- The pin joins a steered front wheel's knuckle to the axle of a small industrial vehicle, and stands upright.
- The knuckle has two ears, each 15 mm thick with a 20 mm bore. Their inner faces are 74 mm apart.
- Between them is the axle's block with two 20 mm bore bushes, each bearing over 20 mm, their middles 50 mm apart.
- The knuckle turns ±30°. Only the bushes may wear, so the pin must turn with the ears.
- A welded bar on top of the upper ear offers a flat face 11.3 mm from the pin's axis, 6 mm high.
- From below, a 24 mm washer and an M8 screw hold the pin in. They must not squeeze the ears.
- Load: 3.4 kN upward at the tyre, 105 mm outboard of the pin.
- Road water and grit; 20 a year.

The wheel's offset loads this pin more than its weight does: 3.4 kN × 105 mm = 357 N·m. The bushes, 50 mm apart, take that as 7.1 kN each. At each bush the pin bends with about 78 N·m, which is 100 MPa in a 20 mm section.

The pin turns in its bushes under that pressure, so it is 42CrMo4, turned, hardened and ground to 19.95 mm. A 30 mm head, 6 mm high, rests on the upper ear. One side of it is milled flat 11 mm from the axis, which leaves 0.3 mm to the welded bar and stops rotation.

The shank is 104.8 mm long, 0.8 mm more than the distance over the ears. The washer therefore tightens against the pin's end and leaves the ears free. The end is tapped M8, 20 mm deep, and chamfered to find the bushes.

The part in FreeCAD (millimetres):

```python
"""Kingpin."""

import FreeCAD as App
import Part
from FreeCAD import Vector

RUN = 0.05  # play of a pin in its bore, off the pin
END_PLAY = 0.8  # along a pin that passes through a weldment
PIN_FLAT = 1
LEAD = 0.8  # lead-in chamfer
KINGPIN_D = 20
BLOCK_H = 70
KING_BUSH = (20, 23, 21.5, 30, 1.5)  # ISO 3547 flanged bush: bore, outside, length, flange, its thickness
EAR_T = 15
EAR_Z = BLOCK_H / 2 + KING_BUSH[4] + 0.5
PIN_HEAD_T = 6


def turned(*points):
    """The half section of a round piece, upright in XZ, through (diameter, z) or (diameter, z, chamfer)."""
    line = []
    for before, here, after in zip(points[-1:] + points[:-1], points, points[1:] + points[:1]):
        p = Vector(here[0] / 2, 0, here[1])
        if len(here) > 2:
            line += [p + (Vector(q[0] / 2, 0, q[1]) - p).normalize() * here[2] for q in (before, after)]
        else:
            line.append(p)
    return Part.Face(Part.makePolygon(line + line[:1]))


d = KINGPIN_D
length = 2 * (EAR_Z + EAR_T) + END_PLAY
head_t = PIN_HEAD_T

tip = [(d - RUN, -length, LEAD), (8, -length), (8, 20 - length), (0, 20 - length)]
section = turned((0, head_t), (d + 10, head_t, LEAD), (d + 10, 0), (d - RUN, 0), *tip)
pin = section.revolve(Vector(0, 0, 0), Vector(0, 0, 1), 360)

# flat on the side of the head
flat = Part.makeBox(d, 2 * d, head_t + 2, Vector(-d / 2 - PIN_FLAT - d, -d, -1))

result = pin.cut(flat)
Part.show(result)
```
